The front ball bearing of a servo motor locates the whole rotor lengthwise. This part keeps its outer ring in its seat.

Datum: the bearing's rear face, about the shaft axis.

- Bearing: 62 mm outside, with 1 mm edge rounding. Its outer ring is solid only outside a diameter of 52 mm; inside that lies a rubber seal that must not be touched.
- The seat's sleeve ends 0.2 mm in front of the datum and is 71 mm across.
- Three tapped M4 holes in the sleeve's bosses, on a 75 mm circle at 90°, 210° and 330°.
- A 38 mm shaft collar turns in the middle.
- Winding heads leave 93 mm of diameter free, and the rotor turns 20 mm behind the datum.
- Couplings are pushed onto the shaft with up to 500 N, which arrives here.
- 6,000 a year, inside a closed, dry motor.

A flat plate does this job: it only has to lap the outer ring and reach three screws. I blank it from 2.5 mm S355 in a compound die, tumble it and plate it with zinc.

The bore is 55 mm. It laps the bearing's flat face by 2.5 mm inside the edge rounding, and stays 1.5 mm outside the rubber seal.

The body is only 70 mm across, and three ears of 6.2 mm radius reach out to the screws. They end 43.7 mm from the axis, clear of the winding. Fillets of 3 mm join them to the body. The 4.5 mm holes keep almost 4 mm of metal to the edge, more than the sheet's thickness, so they pierce cleanly.

The bearing stands 0.2 mm out of its sleeve, so the flat plate meets it first and clamps it. A 500 N push puts 167 N on each screw.

The part in CadQuery (millimetres):

```python
"""Bearing retainer."""

from math import cos, hypot, radians, sin
import cadquery as cq

RETAINER_CIRCLE, RETAINER_T, RETAINER_BORE, RETAINER_D, RETAINER_EAR = 75, 2.5, 55, 70, 6.2
CLEARANCE = {3: 3.4, 4: 4.5, 5: 5.5}  # ISO 273 medium


def polar(r, angle):
    return r * cos(radians(angle)), r * sin(radians(angle))


def three(circle, start):
    return [polar(circle / 2, start + 120 * k) for k in range(3)]


RETAINER_SCREWS = three(RETAINER_CIRCLE, 90)

ears = cq.Workplane("XY").pushPoints(RETAINER_SCREWS).circle(RETAINER_EAR).extrude(RETAINER_T)

retainer = (
    cq.Workplane("XY")
    .circle(RETAINER_D / 2)
    .extrude(RETAINER_T)
    .union(ears)
    .edges("|Z")
    .filter(
        lambda e: abs(hypot(e.Center().x, e.Center().y) - RETAINER_D / 2) < 0.01
        and abs(e.Center().y) > 1
    )
    .fillet(3)
    .faces(">Z")
    .workplane(origin=(0, 0, 0))
    .hole(RETAINER_BORE)
    .faces(">Z")
    .workplane(origin=(0, 0, 0))
    .pushPoints(RETAINER_SCREWS)
    .hole(CLEARANCE[4])
)

result = retainer
```
